The left side of a laser cutter's carriage cover joins a roof, a tail and a front head cover, and lets a 110 x 50 mm drag chain pass through it. From the carriage plate's top and front edge, it is held on a brace 21 and 206 mm back and 12 mm up, and on a plate edge 8 mm forward and 112 mm up; the roof is 295 mm up, the tail's back 433 mm behind with its floor 52 mm up, sloping from 281 to 236 mm behind down to 5 mm up, the head cover starts 29 mm forward, and the way cover's front hangs 185 mm down; its 1.5 mm end frame lies on the outside, under the brace's two screws. The chain's centre is 346 mm back and 225 mm up, and the arm that tows it, whose 108 x 5 mm plate lies on the chain and passes through with it, rests two 10 x 5 mm tabs here, 278 and 414 mm back with undersides 250 mm up, with about 30 N; 300 are needed a year.

One flat blank of 1.5 mm DC01 can take all these edges, so the part is laser cut and never folded. Its lower edge steps up along the tail's floor and drops at the front to close the side of the way cover. In front it runs 17 mm past the head cover's seam, and pilot holes in that lap take the head cover's screws.

The window for the chain is 116 x 64 mm, leaving the chain 3 mm at each side and 7 mm above and below. The arm's plate takes 5 mm of the room above, so 2 mm stay free there. Beside it two 11 x 5.8 mm slots take the arm's tabs. The arm is then supported at this end without screws, and the side can be pushed on from outside after the arm is in place.

Three M5 screws hold the sheet to solid aluminium. The other covers are joined to it with tapping screws.

CAD program (build123d, mm):

```python
"""Left carriage side. x runs from the carriage's middle to its left, y forward and z up;
the carriage plate's top front edge lies at y = 676, z = 930."""

import math
from dataclasses import dataclass, replace
from build123d import *

T = 1.5
T2 = 2
SHELF_Z = 878
HOOD_Z0 = 745
CARRIAGE_X = -168
CAR_W = 104.5
CAR_Y0 = 243
CAR_SEAM = 705
CAR_TOP = 1225
TAIL_Z = 982
TAIL_STEP = [(395, TAIL_Z), (440, 935)]
BASE_Y0 = 676
BASE_Y1 = 692
Z_SWITCH_Z = (763, 1042)
LINK = 56  # pitch of the drag chains
X, Y, Z = Vector(1, 0, 0), Vector(0, 1, 0), Vector(0, 0, 1)
CUT = Mode.SUBTRACT


def facing(point, way):
    return Location(Plane(point, z_dir=way))


def shape(outline):
    """A sketch through corners (u, v) or (u, v, radius)."""
    with BuildSketch() as s:
        with BuildLine():
            Polyline(*[p[:2] for p in outline], close=True)
        make_face()
        for u, v, r in [p for p in outline if len(p) == 3 and p[2]]:
            fillet(s.vertices().sort_by(lambda q: math.dist((q.X, q.Y), (u, v)))[0], r)
    return s.sketch


def oblong(u0, u1, v0, v1, r=0):
    return [(u0, v0, r), (u1, v0, r), (u1, v1, r), (u0, v1, r)]


def centred(w, h, r=0, u=0, v=0):
    return oblong(u - w / 2, u + w / 2, v - h / 2, v + h / 2, r)


def prism(axis, a, b, *outlines, mode=Mode.ADD):
    """Outlines extruded from a to b; they lie in (y, z) for X, (x, z) for Y and (x, y) for Z."""
    plane, way = {"X": (Plane.YZ, X), "Y": (Plane.XZ, Y), "Z": (Plane.XY, Z)}[axis]
    faces = [(Pos(way * min(a, b)) * (plane * shape(o))).face() for o in outlines]
    extrude(faces, amount=abs(b - a), dir=way, mode=mode)


def row(count, pitch, middle=0):
    return [middle + (i - (count - 1) / 2) * pitch for i in range(count)]


def grid(xs, ys, zs):
    xs, ys, zs = (v if isinstance(v, (list, tuple)) else [v] for v in (xs, ys, zs))
    return [(x, y, z) for x in xs for y in ys for z in zs]


def on(frames, places):
    return [f * p for f in frames for p in places]


CAP = "ISO4762"
BUTTON = "ISO7380"
TAPPING = "TAPPING"
CLEAR = {3: 3.4, 4: 4.5, 4.2: 5, 5: 5.5, 6: 6.6, 8: 9, 10: 11}
HEAD = {CAP: {3: (5.5, 3, 2.5), 4: (7, 4, 3), 5: (8.5, 5, 4), 6: (10, 6, 5), 8: (13, 8, 6), 10: (16, 10, 8)},
        BUTTON: {3: (5.7, 1.65, 2), 4: (7.6, 2.2, 2.5), 5: (9.5, 2.75, 3), 6: (10.5, 3.3, 4), 8: (14, 4.4, 5)},
        TAPPING: {4.2: (8, 3.4, 2.5)}}  # across, high, key
PILOT = 3.3


@dataclass
class Screws:
    """Like screws: where the heads bear, the thickness that they clamp, and how deep the heads are sunk."""
    kind: str
    d: float
    length: float
    grip: float
    places: list
    sink: float = 0

    def on(self, frames):
        return replace(self, places=on(frames, self.places))

    def seen_from(self, frame):
        return self.on([frame.inverse()])

    def mirrored(self):
        flip = lambda v: Vector(-v.X, v.Y, v.Z)
        return replace(self, places=[facing(flip(p.position), flip(p.z_axis.direction)) for p in self.places] + self.places)

    def __add__(self, other):
        return replace(self, places=self.places + other.places)


def screws(kind, d, length, grip, out, points, sink=0):
    return Screws(kind, d, length, grip, [facing(p, out) for p in points], sink)


def tappers(out, points, grip=T, length=9.5):
    return screws(TAPPING, 4.2, length, grip, out, points)


def bores(group, d, top, depth):
    with Locations(*[p * Pos(0, 0, top) for p in group.places]):
        Cylinder(d / 2, depth, align=(Align.CENTER, Align.CENTER, Align.MAX), mode=CUT)


def clearance(*groups):
    for g in groups:
        bores(g, CLEAR[g.d], 0, g.grip)
        if g.sink:
            bores(g, math.ceil(HEAD[g.kind][g.d][0] + 1), g.sink, g.sink)


def tapped(*groups, depth=None):
    for g in groups:
        bores(g, PILOT if g.kind == TAPPING else g.d, -g.grip, depth or g.length - g.grip + 2.5)


@dataclass
class Chain:
    """A drag chain. In its frame it starts along +y from the fixed pivot, loops toward +z and returns to the moving pivot at y = end."""
    axis: str
    fixed: str
    moving: str
    frame: Location
    links: int
    radius: float
    end: float
    sag: float = 0  # of the free run, over a span of 1800

    def laid(self, loop, end):
        span, arc = loop - end, math.pi * self.radius

        def point(s):
            if s < loop:
                return s, 0
            if s < loop + arc:
                a = (s - loop) / self.radius
                return loop + self.radius * math.sin(a), self.radius * (1 - math.cos(a))
            back = s - loop - arc
            return loop - back, 2 * self.radius - self.sag * (span / 1800) ** 2 * math.sin(math.pi * min(back / span, 1))

        s, pivots = 0, [(0, 0)]
        while len(pivots) < self.links:
            for _ in range(6):
                s += LINK - math.dist(point(s), pivots[-1])
            pivots.append(point(s))
        return pivots

    def pose(self, travel=0):
        """The pivot and heading of each link, with the axis at that travel."""
        end = self.end + travel
        loop = ((self.links - 1) * LINK - math.pi * self.radius + end) / 2
        for _ in range(4):
            loop += (end - self.laid(loop, end)[-1][0]) / 2
        pivots = self.laid(loop, end)
        headings = [(math.degrees(math.atan2(b[1] - a[1], b[0] - a[0])) + 90) % 360 - 90 for a, b in zip(pivots, pivots[1:])]
        return pivots, headings + [180]

    def places(self):
        return [self.frame * Pos(0, *p) * Rot(h, 0, 0) for p, h in zip(*self.pose())]

    def ends(self):
        return self.places()[::self.links - 1]

    def bends(self, travel=0):
        headings = self.pose(travel)[1]
        return {f"{self.axis} chain {i}": headings[i] - headings[i - 1] for i in range(1, self.links - 1)}

    def bodies(self):
        return [self.fixed, *[f"{self.axis} link {i}" for i in range(1, self.links - 1)], self.moving]


WIDE = (110, 50)
CHAIN_Y = 330
X_CHAIN_Z = SHELF_Z + T2 + WIDE[1] / 2
X_ANCHOR = 100
X_TOW = 125
X_CHAIN = Chain("X", "gantry", "carriage", Pos(X_ANCHOR, CHAIN_Y, X_CHAIN_Z) * Rot(0, 0, -90), 26, 125, CARRIAGE_X + X_TOW - X_ANCHOR)
X_CHAIN_TOP = X_CHAIN_Z + 2 * X_CHAIN.radius
TOW_Z = X_CHAIN_TOP + WIDE[1] / 2
SIDE_SCREWS = screws(BUTTON, 5, 12, 2 * T, X, grid(CAR_W + 2 * T, (470, 655), 942)).mirrored()
SIDE_STAY_SCREWS = screws(BUTTON, 5, 10, T, X, [(CAR_W + T, (BASE_Y0 + BASE_Y1) / 2, Z_SWITCH_Z[1])]).mirrored()
ROOF_SCREWS = tappers(X, grid(CAR_W + T, (270, 415, 465, 655), 1194)).mirrored()
TAIL_SCREWS = tappers(X, grid(CAR_W + T, (270, 375), 1004)).mirrored()
TOW_T, TOW_TAB, TOW_TABS = 5, 10, row(2, 136, CHAIN_Y)
HEAD_COVER_SCREWS = tappers(X, grid(CAR_W + 2 * T, CAR_SEAM + 8, (790, 940, 1188))).mirrored()


def carriage_side(side):
    lap = CAR_SEAM + 17
    prism("X", side * CAR_W, side * (CAR_W + T),
          [(CAR_Y0, CAR_TOP), (CAR_Y0, TAIL_Z), *TAIL_STEP, (BASE_Y0, TAIL_STEP[1][1]), (BASE_Y0, HOOD_Z0), (lap, HOOD_Z0), (lap, CAR_TOP)])
    clearance(SIDE_SCREWS, SIDE_STAY_SCREWS, ROOF_SCREWS, TAIL_SCREWS)
    tapped(HEAD_COVER_SCREWS)


with BuildPart() as p:
    carriage_side(1)
    prism("X", CAR_W, CAR_W + T, centred(WIDE[0] + 6, WIDE[1] + 14, 1, CHAIN_Y, X_CHAIN_TOP), mode=CUT)
    prism("X", CAR_W, CAR_W + T, *[centred(TOW_TAB + 1, TOW_T + 0.8, 0, y, TOW_Z + TOW_T / 2) for y in TOW_TABS], mode=CUT)

result = p.part
```
